We need one small spacer that does three jobs in a robot vacuum cleaner, two of each per robot. In every case a 2.9 mm thread-forming screw with a 5.5 mm head clamps it to a plastic boss.

Measured from the boss face:
- Bumper guide: a tab 2.0 thick with a slot 5.3 wide slides along it by 3.5 mm.
- Lever pivot: an eye 2.2 thick with a 5.2 bore turns on it by about 7 degrees. Beyond a radius of 5.5 the lever is thicker and stands in the way.
- Fan mount: it fills a rubber grommet with a 5.0 bore, 2.5 high and 9 across, which must not be crushed.

The moving pieces must stay free with the screw fully tight, and must not slip over the head. There is dust and no grease. Quantity: 600,000 a year.

A tight screw must clamp the spacer and never the piece that moves on it. The barrel is therefore 2.5 long: the 2.0 tab keeps 0.5 of play, the 2.2 eye keeps 0.3, and the grommet is held at its own height.

Its diameter of 5.0 leaves 0.3 in the slot and 0.2 in the eye, and fills the grommet. The screw head, 5.5 across, would overlap the slot by only 0.1 a side, so a flange of 9 retains the tab. It also covers the grommet, and at 4.5 radius it stays 1 mm inside the thick part of the lever. It is 1.2 thick. The bore of 3.1 passes the screw freely.

I mould it in acetal, which slides dry against other plastics. The shape is round with a plain through bore, so it leaves a simple two-part mould.

The model, in FreeCAD:

```python
"""Sleeve. A flanged spacer under a screw: guide of the bumper, pivot of its arms, core of the fan's mounts."""

import FreeCAD as App
import Part
from FreeCAD import Vector

SLEEVE_D, SLEEVE_L, SLEEVE_FLANGE, SLEEVE_FLANGE_T = 5, 2.5, 9, 1.2


def turned(profile):
    """Revolves a profile of (r, z) about the upright through the origin."""
    points = [Vector(r, 0, z) for r, z in profile]
    face = Part.Face(Part.makePolygon(points + points[:1]))
    return face.revolve(Vector(0, 0, 0), Vector(0, 0, 1), 360)


top = SLEEVE_L + SLEEVE_FLANGE_T
result = turned([(1.55, 0), (SLEEVE_D / 2, 0), (SLEEVE_D / 2, SLEEVE_L), (SLEEVE_FLANGE / 2, SLEEVE_L), (SLEEVE_FLANGE / 2 - 0.1, top), (1.55, top)])
Part.show(result)
```
